This roller turns the belt round at the loading end of a bag conveyor. It is not driven.

- Belt: 250 mm wide, 2 mm thick, about 200 mm/s. It has to stay centred between the frame's walls, which are 264 mm apart inside.
- Axle: a fixed 12 mm bar, its centre 26 mm below the top of the deck. The belt must pass from roller to deck without a step.
- Two screws pull the axle's ends outward to tension the belt. They are set by hand, so the axle is never perfectly square.
- Bearings: two 6201 (12 x 32 x 10 mm), sealed. The axle is pushed through them last.
- Spacers: one on the axle at each side, 16 mm in diameter and 6.8 mm long, between the wall and the bearing's inner ring. They keep the roller midway between the walls, so the bearings must lie flush with its ends.
- Load: the belt pulls the roller with an estimated 300 N in all, and bags of up to 5 kg slide on.
- Flour and tea dust, no water.
- 600 a year.

With the axle 26 mm below the deck, a roller of 52 mm brings the belt in level.

A plain cylinder would let the belt wander whenever the two tension screws differ a little. The roller is therefore crowned: the middle is 52 mm in diameter and each end tapers to 51.4 mm over about 50 mm. A belt climbs toward the larger diameter, so it returns to the middle.

The body is 250 mm long, as wide as the belt, which leaves 7 mm to each wall. It is drawn S235 tube, turned and zinc-plated. The tube's 26 mm bore leaves a 3 mm shoulder behind each 32 mm bearing, so only a seat 10 mm deep has to be bored in each end. The seats are tight and hold the bearings while the axle is pushed through.

Strength doesn't decide anything here: 300 x 250 / 8 over 12,900 mm³ is under 1 N/mm².

The part in OpenSCAD (millimetres):

```openscad
// Tail roller.

$fn = 96;

M7 = 0.01;
LEAD_IN = 0.4;
BEARING = [12, 32, 10];  // 6201, ISO 15: bore, outside, width
SEAT_BORE = 26;
BELT_W = 250;
ROLLER_D = 52;
CROWN = 0.6;
CROWN_L = 50;
UP = [0, 0, 0];
DOWN = [180, 0, 0];
eps = 0.01;

// A turned piece, through [diameter, z].
module turned(steps) {
    rotate_extrude()
        polygon([for (p = steps) [p[0] / 2, p[1]]]);
}

// A bearing's seat with a lead-in, in a face that looks that way: M7.
module seat_bore(way, place, bearing) {
    r = (bearing[1] - M7) / 2;
    depth = bearing[2];
    translate(place)
        rotate(way)
            rotate_extrude()
                polygon([
                    [0, -depth],
                    [r, -depth],
                    [r, -LEAD_IN],
                    [r + LEAD_IN + eps, eps],
                    [0, eps],
                ]);
}

half = [
    [SEAT_BORE, 0],
    [ROLLER_D - CROWN - 2, 0],
    [ROLLER_D - CROWN, 1],
    [ROLLER_D, CROWN_L],
];

difference() {
    turned([
        each half,
        for (i = [len(half) - 1 : -1 : 0]) [half[i][0], BELT_W - half[i][1]],
    ]);
    seat_bore(DOWN, [0, 0, 0], BEARING);
    seat_bore(UP, [0, 0, BELT_W], BEARING);
}
```
